A winding drum of clear acrylic has a disc in each end, and this part ties that disc to the steel shaft. Datum: the disc's outer face on the axis, z outward.

The disc is 8 thick, with an 18 mm bore and three M4 threads on a circle of 31. The shaft is 12 in diameter (11.97 actual), with a flat 0.5 deep and 8 long, centred at z = 9. A bearing holder that stands still begins at z = 15. The drum must come off its shaft for service.

The motor can put 2.5 N m into one end, and each end carries about 10 N of the drum's weight at up to 16 rpm. Clean, dry room air. Two per drum, 40 a year.

Acrylic mustn't be clamped onto a shaft, so the metal takes the grip and spreads the torque. The part is turned from aluminium bar; pilot, flange and bore come from one chucking, which keeps the drum true to its shaft.

A pilot 17.9 in diameter and 5 long centres the disc. The flange is 40 x 4, with three 4.5 holes on the 31 circle. At 2.5 N m each screw takes only 2500 / 15.5 / 3 = 54 N across the plastic.

The boss is 22 in diameter and ends at z = 13, 2 mm short of the bearing holder. Its 5 mm wall gives thread for one M4 set screw at z = 9, over the shaft's flat. To turn in the hub, the shaft would have to push the screw outward, so friction doesn't hold it alone. Whether one M4 screw holds the full 2.5 N m is to be tested. A burr on the flat stays below the shaft's surface, so the hub can be drawn off.

The model, in CadQuery:

```python
"""Drum hub."""

import cadquery as cq

CLEAR = {3: 3.4, 4: 4.5, 5: 5.5, 6: 6.6, 8: 9}
LEAD_IN = 0.5
HUB_D = 22
HUB_FLANGE = 4
HUB_L = 13
HUB_CIRCLE = 31
HUB_SET = 9
HUB_FLANGE_D = 40
HUB_PILOT = (18, 5)
SHAFT_D = 12


def turned(points):
    """The profile (radius, z), revolved about z."""
    return cq.Workplane("XZ").polyline(points).close().revolve(360, (0, 0), (0, 1))


bore, pilot, tip, c = SHAFT_D / 2, (HUB_PILOT[0] - 0.1) / 2, -HUB_PILOT[1], LEAD_IN
hub = turned([(bore, tip + c), (bore + c, tip), (pilot - c, tip), (pilot, tip + c), (pilot, 0), (HUB_FLANGE_D / 2, 0), (HUB_FLANGE_D / 2, HUB_FLANGE),
              (HUB_D / 2, HUB_FLANGE), (HUB_D / 2, HUB_L - c), (HUB_D / 2 - c, HUB_L), (bore + c, HUB_L), (bore, HUB_L - c)])

hub_screws = cq.Workplane("XY").polarArray(HUB_CIRCLE / 2, 60, 360, 3).circle(CLEAR[4] / 2).extrude(HUB_FLANGE)
set_screw = cq.Workplane("YZ").center(0, HUB_SET).circle(4 / 2).extrude(HUB_D)

result = hub.cut(hub_screws).cut(set_screw)
```
